- Piston of an air spring under an isolation table. A 1 mm rolling diaphragm wraps its side and is clamped under it.
- Datum: the underside, z = 0, on the axis. The cylinder is 94 mm. Fully down, the diaphragm leaves the piston at z = 33; after 16 mm of lift, at about z = 25.
- Supporting area: about 5,700 mm² at float height, growing as the piston sinks, to steady tall instruments.
- Below: the diaphragm's 3 mm bead, 52 to 58 mm in diameter, to be squeezed to 2.4 mm; then a cup with a recess 48 mm wide and 1 mm deep. The cup's clamping face is at z = −1, and a 3 mm dowel 20.5 mm off the axis stops it turning.
- A hollow bolt, M32 x 1.5, draws the cup up and ends at z = 15. It is tightened to 40 N·m against a face spanner from above, with 6 mm pins 64 mm apart.
- A load plate stays at z = 46.
- Air to 0.7 MPa; 400 a year.

Supporting area depends on the mean of cylinder and piston radius. At float height the piston is 38.2 mm in radius where the fold leaves it: π × ((47 + 38.2) / 2)² = 5,700 mm².

The side flares at 8°, from 68.8 mm below to 79.5 mm at the top. As the piston sinks, the fold meets a wider part, and the area grows from about 5,650 to 5,800 mm² over the stroke. With a height of 38 mm the fold never reaches the top edge. A 4 mm radius at the bottom spares the diaphragm a sharp bend.

A 2 mm spigot centres the cup and meets its recess metal to metal. With a 1.4 mm groove for the bead, that sets the squeeze at 2.4 mm whatever the torque.

It is turned from 6061, with side, spigot and thread true to each other. The top is hollowed to 50 mm, leaving a 16 mm floor for the thread. Two 6.2 mm holes take the spanner: 40 N·m over 64 mm is 625 N a pin.

The model, in FreeCAD:

```python
"""Piston. Its origin is its underside, whose groove takes the diaphragm's inner bead."""

from math import radians, tan
import FreeCAD as App
import Part
from FreeCAD import Vector

REGISTER_PLAY = 0.2
PISTON_D = 79.5
PISTON_TAPER = 8
DIAPHRAGM_T = 1
DIAPHRAGM_HOLE = 52
BEAD, BEAD_GAP, BEAD_GROOVE_W = 3, 2.4, 4.5  # the beads on both edges of the diaphragm, free and clamped
BEAD_GROOVE_D, BEAD_GROOVE_H = DIAPHRAGM_HOLE + BEAD + BEAD_GROOVE_W, BEAD_GAP - DIAPHRAGM_T
PISTON_H = 38
PISTON_EDGE_R = 4
PISTON_SPIGOT = 48
PISTON_SPIGOT_H = 2
PISTON_BORE, PISTON_FLOOR = 50, 16
SPANNER_HOLE_D, SPANNER_HOLE_DEPTH, SPANNER_HOLE_PITCH = 6.2, 8, 64  # a face spanner with pins of 6 holds the piston while the hollow bolt is tightened or undone
DOWEL_X = 20.5
DOWEL_PRESS_D = 2.98
DOWEL_PRESS_L = 8
PISTON_FOOT_R = PISTON_D / 2 - PISTON_H * tan(radians(PISTON_TAPER))
WELL_THREAD = 32
EDGE = 0.5
UP = Vector(0, 0, 1)
DOWN = Vector(0, 0, -1)


def drilled(d, depth, start, direction):
    """A blind hole with the drill's point, from start along direction."""
    hole = Part.makeCylinder(d / 2, depth, start, direction)
    point = Part.makeCone(d / 2, 0, d / 2 / tan(radians(59)), start + direction * depth, direction)
    return hole.fuse(point)


def rims(part, z):
    """The round edges at height z, from the smallest to the largest."""
    edges = [e for e in part.Edges if isinstance(e.Curve, Part.Circle) and abs(e.CenterOfMass.z - z) < 0.01]
    return sorted(edges, key=lambda e: e.Curve.Radius)


piston = Part.makeCone(PISTON_FOOT_R, PISTON_D / 2, PISTON_H)
piston = piston.makeFillet(PISTON_EDGE_R, rims(piston, 0))
spigot = Part.makeCylinder((PISTON_SPIGOT - REGISTER_PLAY) / 2, PISTON_SPIGOT_H, Vector(0, 0, -PISTON_SPIGOT_H))  # centres the limit cup and sets the bead's squeeze
piston = piston.fuse(spigot).removeSplitter()

well = Part.makeCylinder(WELL_THREAD / 2, PISTON_H + PISTON_SPIGOT_H, Vector(0, 0, -PISTON_SPIGOT_H))
bore = Part.makeCylinder(PISTON_BORE / 2, PISTON_H - PISTON_FLOOR, Vector(0, 0, PISTON_FLOOR))
piston = piston.cut(well).cut(bore).removeSplitter()
piston = piston.makeChamfer(EDGE, rims(piston, PISTON_H) + rims(piston, -PISTON_SPIGOT_H)[-1:])

groove = Part.makeCylinder(BEAD_GROOVE_D / 2, BEAD_GROOVE_H)
groove = groove.cut(Part.makeCylinder(BEAD_GROOVE_D / 2 - BEAD_GROOVE_W, BEAD_GROOVE_H))
piston = piston.cut(groove)

for x in (-SPANNER_HOLE_PITCH / 2, SPANNER_HOLE_PITCH / 2):
    piston = piston.cut(drilled(SPANNER_HOLE_D, SPANNER_HOLE_DEPTH, Vector(x, 0, PISTON_H), DOWN))
piston = piston.cut(drilled(DOWEL_PRESS_D, DOWEL_PRESS_L, Vector(DOWEL_X, 0, -PISTON_SPIGOT_H), UP))

result = piston.removeSplitter()
Part.show(result)
```
